Two side members per aircraft, 600 a year, join the front and rear arm corners of a spraying drone; measure in mm from the member's middle, y along it and z up. At each end a corner's tongue, 10 thick and 54.7 high, lies inside against the outer side from y 126 outward, with M5 threads at y 136 and 160, z ±16, and 10 mm holes at y 148, z ±19; it brings up to 170 N m of pitching moment, and a fillet in the corner's hollow begins at y 172. A tank with 30 kg of liquid rests on top at z 30, arm clips take M4 screws outside at y ±95 and ±121, z 1, a battery bar takes an M5 screw on top at the rear, y 139.5, 5 inboard of the centreline, and motor leads and an 8 mm hose run inside, in the wet.

The pitching moment sets the wall. Over the 38 mm between the tongue's two 10 mm holes, 170 N m becomes 4.47 kN per pin. On a 2.5 mm wall that is 4,470 / (10 × 2.5) = 179 MPa, below the roughly 270 MPa at which 6063-T6 yields in bearing.

I use 25 × 60 × 2.5 mm box tube, sawn to 344 mm and anodised. Its 20 × 55 mm inside takes the tongue and leaves a 10 mm strip for leads and hose. The pin holes are reamed through the outer wall together with the tongue, and the 5.5 mm screw holes beside them only clamp.

An M5 thread would have just three turns in this wall, so clips and bar get 6 and 7 mm holes for rivet nuts. All holes are repeated at the other end, so one rail, turned round, serves either side. Two 4.5 mm vents sit near the middle.

CAD program (OpenSCAD, mm):

```openscad
// Side rail.

$fn = 96;
eps = 0.01;

SIDES = [1, -1];
CLEAR_4 = 4.5;  // ISO 273 medium
CLEAR_5 = 5.5;
LEAD_IN = 0.5;  // chamfer at the mouth of a fit
BOX_W = 25;  // rails and cross beams
BOX_H = 60;
BOX_WALL = 2.5;
FRAME_X = 212;
RAIL_END = 172;
RAIL_X = FRAME_X - BOX_W / 2;
RAIL_SCREWS = [for (y = [136, 160], z = [16, -16]) [y, z]];
RAIL_VENT_Y = 16;
RAIL_PINS = [for (z = [19, -19]) [148, z]];
RAIL_PIN_D = 10;
BAR_Y = 139.5;
BAR_SCREW_X = 194.5;
RIVET_NUT_4 = 6;  // flush rivet nuts: hole
RIVET_NUT_5 = 7;
CLIP_Y = 108;
CLIP_RISE = 1;
CLIP_SCREW_Y = 13;

// Hole through one wall, from its outer face at z = 0 up along +z.
module bore(d, sunk = false) {
    translate([0, 0, -eps])
        cylinder(d = d, h = BOX_WALL + 2 * eps);
    if (sunk)
        translate([0, 0, -eps])
            cylinder(r1 = d / 2 + LEAD_IN + eps, r2 = d / 2, h = LEAD_IN + eps);
}

// Hole into the +x face.
module side_bore(y, z, d, sunk = false) {
    translate([BOX_W / 2, y, z])
        rotate([0, -90, 0])
            bore(d, sunk);
}

// Hole into the top face.
module top_bore(x, y, d, sunk = false) {
    translate([x, y, BOX_H / 2])
        rotate([180, 0, 0])
            bore(d, sunk);
}

module rail_holes() {
    for (s = SIDES) {
        for (p = RAIL_SCREWS)
            side_bore(s * p[0], p[1], CLEAR_5);
        for (p = RAIL_PINS)
            side_bore(s * p[0], p[1], RAIL_PIN_D);
        for (t = SIDES)
            side_bore(s * CLIP_Y + t * CLIP_SCREW_Y, CLIP_RISE, RIVET_NUT_4, sunk = true);
        side_bore(s * RAIL_VENT_Y, 0, CLEAR_4);
        top_bore(BAR_SCREW_X - RAIL_X, s * BAR_Y, RIVET_NUT_5, sunk = true);
    }
}

module box_tube(w, h, wall, half) {
    linear_extrude(2 * half, center = true)
        difference() {
            offset(r = wall)
                square([w - 2 * wall, h - 2 * wall], center = true);
            square([w - 2 * wall, h - 2 * wall], center = true);
        }
}

difference() {
    rotate([90, 0, 0])
        box_tube(BOX_W, BOX_H, BOX_WALL, RAIL_END);
    rail_holes();
}
```
